A flat steel arm, 50.8 mm wide, draws an energy chain along behind a moving carriage, and needs a support that holds its underside 64 mm above the carriage plate. The arm's inner end lies 45 mm in from the plate's rear edge, and the chain hangs on it about 250 mm behind the support, pulling with up to 100 N downward or sideways. Everything is welded and painted; 40 a year.

A short block sawn from S235 flat bar is enough: one cut, with no bending or drilling. The saw cut sets the 64 mm height, and the bar's 50.8 mm width matches the arm.

The other side of the section is 38.1 mm. Set flush with the arm's inner end, the block stops 7 mm before the plate's edge, which leaves a ledge for the weld bead.

The chain's pull gives 100 N × 250 mm = 25 N m at the foot. In the solid block that is only 25,000 / 12,290 mm³ = 2 MPa. An upright 6.35 mm plate of the same width would see 73 MPa and would spring each time the carriage starts. The solid bar doesn't need a rib.

The part in FreeCAD (millimetres):

```python
"""Chain post."""

import FreeCAD as App
import Part
from FreeCAD import Vector

T13 = 12.7
T19 = 19.05
RAIL_BED = 3
BLOCK_BED = 1.5
HG35_HEIGHT = 48  # HGR35 rail, HGW35CC block
RAIL_SEAT = T13 + RAIL_BED
GUIDE_H = RAIL_SEAT + HG35_HEIGHT + BLOCK_BED  # from the tube's face to the plate that rides on it
CHAIN_H = 69
HEIGHT = 2700
TRAY_WALL = 3
BRIDGE_BEAM_H = 177.8
END_PLATE_Z = HEIGHT + GUIDE_H
BRIDGE_Z = END_PLATE_Z + T19
BRIDGE_TOP = BRIDGE_Z + BRIDGE_BEAM_H
CROSS_TRAY_Z = 2820
CARRIAGE_Z = BRIDGE_TOP + GUIDE_H
DECK_Z = CARRIAGE_Z + T19
CHAIN_TAB_W = 50.8
CHAIN_POST_T = 38.1
CROSS_CHAIN_RADIUS = 150  # bends its cables at eight diameters or more
CROSS_CHAIN_Z = CROSS_TRAY_Z + TRAY_WALL + CHAIN_H / 2 + 2 * CROSS_CHAIN_RADIUS  # its moving run
CHAIN_TAB_Z = CROSS_CHAIN_Z - CHAIN_H / 2 - T13

length = CHAIN_TAB_W
width = CHAIN_POST_T
t = CHAIN_TAB_Z - DECK_Z

bar = Part.makeBox(length, width, t, Vector(-length / 2, -width / 2, 0))

result = bar
Part.show(result)
```
